A drone's granule hopper has a hinged lid that is opened at every refill, with gloves on. The catch sits at the lid's front edge. Measured from the lid's top face and from the hopper's upright axis:

- Lid: two 2.9 mm tapping screws go into it from above, 164 mm in front of the axis and 66 mm apart. Its front edge there is 84 mm wide and 173 mm out.
- Hopper rim: its lower edge is 27 mm down and 175 mm out, and offers a 2.5 mm wide ledge underneath. Below it the hopper's wall stands about 171 mm out.
- The lid must shut with a push and open with one finger, at 15 N or less.
- It must hold against about 5 N of lift in rough landings.
- Thousands of openings, in fertiliser dust and sun, without a spring or pin to lose.
- 20,000 a year.

Spring, hook and handle can be one moulding if the material bends thousands of times without tiring. Acetal does, and dust doesn't make it stick. Sun turns plain acetal brittle, so it must be a black, UV-stabilised grade.

A 2.5 mm foot is screwed onto the lid. From it a tongue hangs in front of the rim, about 85 mm wide and 1.64 mm thick. Its barb reaches 2 mm inward, under the rim's edge. The barb's upper face is flat, so lifting the lid can't push it off; its lower face slopes, so the lid snaps shut.

The tongue runs on below the barb to a lip 54 mm under the lid, which gives the finger twice the barb's leverage. It curves outward and leaves about 16 mm behind it for a glove. Moving the barb 2 mm takes about 11 N at the lip. The bending is then 11 × 54 = 590 N mm over 38 mm³, or 16 MPa, low enough for many openings.

The model, in CadQuery:

```python
"""Lid catch. A spring tongue whose barb snaps under the rim. A finger behind its lip frees it with about 11 N.
The z axis is the hopper's, the lid's top face is at z = 630, and the front is at -y."""

import math
import cadquery as cq


def both(half):
    """Corners or places at +x, followed by their mirror images."""
    return [*half, *[(-x, *rest) for x, *rest in reversed(half) if x]]


WALL = 2.5
RIM_SKIRT = 603
LID_TOP = 630
CATCH_SCREWS, CATCH_Y, CATCH_T = both([(33, -164)]), -175.5, 1.7
CATCH_LIP = (-188, 576)  # its finger lip ends here


def lean(depth, angle):
    """How far a face at this angle moves over this depth."""
    return abs(depth) * math.tan(math.radians(angle))


top, barb, front, (lip, foot) = LID_TOP + WALL, RIM_SKIRT - 0.2, CATCH_Y - CATCH_T, CATCH_LIP
side = [(-156, LID_TOP), (-156, top), (front + 0.5, top, 2), (front, barb - 4.5, 2), (lip - CATCH_T + 0.2, foot + 12, 3), (lip - CATCH_T, foot), (lip, foot),
        (lip + 0.2, foot + 11, 1.5), (CATCH_Y - 0.3, barb - 5.8), (CATCH_Y + 2, barb - 1), (CATCH_Y + 2, barb), (CATCH_Y, barb), (CATCH_Y + 0.4, LID_TOP, 0.5)]

part = cq.Workplane("YZ").polyline([corner[:2] for corner in side]).close().extrude(45, both=True)
for y, z, radius in [corner for corner in side if len(corner) > 2]:
    part = part.edges(cq.selectors.NearestToPointSelector((0, y, z))).fillet(radius)

# The ends narrow toward the top
height = top - foot + 2
inset = lean(height, 1)
ends = (
    cq.Workplane("XY", origin=(0, -175, foot - 1))
    .rect(86, 50)
    .workplane(offset=height)
    .rect(86 - 2 * inset, 50 - 2 * inset)
    .loft()
)
part = part.intersect(ends)

# Screw holes
part = part.faces(">Z").workplane(origin=(0, 0, top)).pushPoints(CATCH_SCREWS).hole(3.2, WALL)

result = part
```
